This shaft joins a chain sprocket inside a robot's tub to a wheel outside. Positions run outward from the inner bearing's inner face. Two 15 x 35 x 11 mm bearings start at 0 and 45, with a loose spacer between their inner rings. A sprocket with a 15 mm bore lies from -21.4 to -4, then a 4 mm collar. A seal lip for a 20 mm shaft runs at 61 to 63, and an aluminium hub with a 15 mm bore sits from 73.5 to 103.5. Sprocket and hub have 5 mm keyways, and each is held on by a washer and an M5 screw in the shaft's end. The wheel's middle is at 90: 120 N upward, 90 N sideways at the tyre's foot 127 mm below, 15 Nm peak. The chain pulls 530 N at -20. Splashes reach the outer end; 40 a year.

Everything inboard can go on from one end if there is a single shoulder, so I make the 20 mm seal land do that work: the outer bearing stops against one side of it and the hub against the other. The shaft is C45, turned with stock on its seats, milled for the keys, ground between centres and blackened. In a straight tapped hole the centres would bear on an edge only, so each hole opens in a 60° cone, 7 mm wide at its mouth, for them to run in. Blackening alone rusts under splashes, and rust would wear the seal's lip, so the land and the hub's seat are greased at assembly.

The bearing seats are 15.01 mm, tight for the turning inner rings. The ends are 14.97 mm, so that bearings, sprocket and hub slide, and a 14.9 mm waist between the seats shortens the pressing. At 122.9 mm the shaft ends 1 mm inside sprocket and hub, so the washers clamp them and not the shaft.

The hub's key is 25 mm long, to spread the 15 Nm peak over more of the soft aluminium. At the start of that key seat, 13.2 Nm of bending gives 51 MPa. The weakest section is the land's corner at the outer bearing: 15.5 Nm gives 47 MPa there, and a sharp corner would multiply it by three or more. So both corners of the land have a radius of 0.4 mm, which clears the 0.6 mm chamfers of bearing and hub. The peak is about 105 MPa, under half of the 250 MPa or so that C45 bears in endless turning.

The part in build123d (millimetres):

```python
"""Axle, along z from its inner end at z = 0; the inner bearing's inner face lies at z = 20.4.
Names that end in _Y are measured outward from the robot's middle plane."""

from build123d import *

TRACK = 510
RIM_T = 1.5
HUB_L = 30
HUB_FLANGE = 8
HUB_NECK = 7
AXLE_D, SLIDE_FIT, LAND_D = 15, 0.03, 20
LAND_R = 0.4  # in both corners of the land, inside the 0.6 chamfers of bearing and hub
AXLE_SEAT_D = 15.01
AXLE_WAIST_D = 14.9
BEARING_W = 11
BEARING_SPAN = 45
HOUSING_LIP = 3
HOUSING_NOSE = 36
KEY_W = 5
KEY_L = 14
HUB_KEY_L = 25
KEY_SINK = 3
END_TAP = 12
CENTRE_D = 7  # mouth of the 60° cones, in which the shaft is ground between centres
END_GAP = 1
TOOTH_W = 2.8
TUB_W = 396
CHAIN_Y = 145
HOUSING_Y = TUB_W / 2 - HOUSING_NOSE
BEARING_Y = HOUSING_Y + HOUSING_LIP
LAND_Y = BEARING_Y + BEARING_SPAN + BEARING_W
HUB_Y = TRACK / 2 - RIM_T - HUB_FLANGE - HUB_NECK
SPROCKET_Y = CHAIN_Y - TOOTH_W / 2
AXLE_Y = SPROCKET_Y + END_GAP
AXLE_L = HUB_Y + HUB_L - END_GAP - AXLE_Y
AXLE_KEYS = {"Axle key": (KEY_L, 2 + KEY_L / 2), "Hub key": (HUB_KEY_L, AXLE_L - 2 - HUB_KEY_L / 2)}  # length and middle
CUT = Mode.SUBTRACT


def outline(points, plane=Plane.XY):
    """A sketch through points; a third number rounds that corner."""
    with BuildSketch(plane) as sketch:
        Polygon(*[p[:2] for p in points], align=None)
        for x, y, radius in (p for p in points if len(p) == 3):
            fillet(sketch.vertices().sort_by_distance((x, y, 0))[0], radius)
    return sketch.sketch


def boss(d, start, end, at=((0, 0),), plane=Plane.XY, mode=Mode.ADD):
    """Cylinders square to the plane."""
    with Locations(*[plane.location * Pos(x, y, (start + end) / 2) for x, y in at]):
        Cylinder(d / 2, abs(end - start), mode=mode)


def holes(d, start, end, at=((0, 0),), plane=Plane.XY):
    boss(d, start, end, at, plane, CUT)


def turned(points, mode=Mode.ADD):
    """Revolves (radius, z) points about z."""
    revolve(outline(points, Plane.XZ), Axis.Z, mode=mode)


def key_shape(length, width, z, start, end, mode=Mode.ADD):
    """A round-ended key or key seat along z, from start to end in x."""
    with BuildSketch(Plane.YZ.offset(start)) as sketch:
        with Locations((0, z)):
            SlotOverall(length, width, rotation=90)
    extrude(sketch.sketch, end - start, mode=mode)


AXLE_WAIST = (BEARING_Y + BEARING_W + 1 - AXLE_Y, LAND_Y - BEARING_W - 1 - AXLE_Y)  # between the two seats

seat, waist, slide, land = AXLE_SEAT_D / 2, AXLE_WAIST_D / 2, (AXLE_D - SLIDE_FIT) / 2, LAND_D / 2
first, shoulder, hub = BEARING_Y - AXLE_Y - 1, LAND_Y - AXLE_Y, HUB_Y - AXLE_Y
cone = CENTRE_D / 2 * 3 ** 0.5  # from a centre's mouth to its point, which lies in the tapped hole
with BuildPart() as axle:
    turned([(0, cone), (CENTRE_D / 2, 0), (slide - 0.8, 0), (slide, 0.8), (slide, first), (seat, first + 0.5),
            (seat, AXLE_WAIST[0]), (waist, AXLE_WAIST[0]), (waist, AXLE_WAIST[1] - 0.5), (seat, AXLE_WAIST[1]),
            (seat, shoulder, LAND_R), (land, shoulder), (land, hub - 1.5), (land - 0.6, hub), (slide, hub, LAND_R),
            (slide, AXLE_L - 0.8), (slide - 0.8, AXLE_L), (CENTRE_D / 2, AXLE_L), (0, AXLE_L - cone)])
    for length, z in AXLE_KEYS.values():
        key_shape(length, KEY_W, z, AXLE_D / 2 - KEY_SINK, seat, CUT)
    holes(5, 0, END_TAP)
    holes(5, AXLE_L - END_TAP, AXLE_L)
    holes(4.2, END_TAP, END_TAP + 3)
    holes(4.2, AXLE_L - END_TAP - 3, AXLE_L - END_TAP)

result = axle.part
```
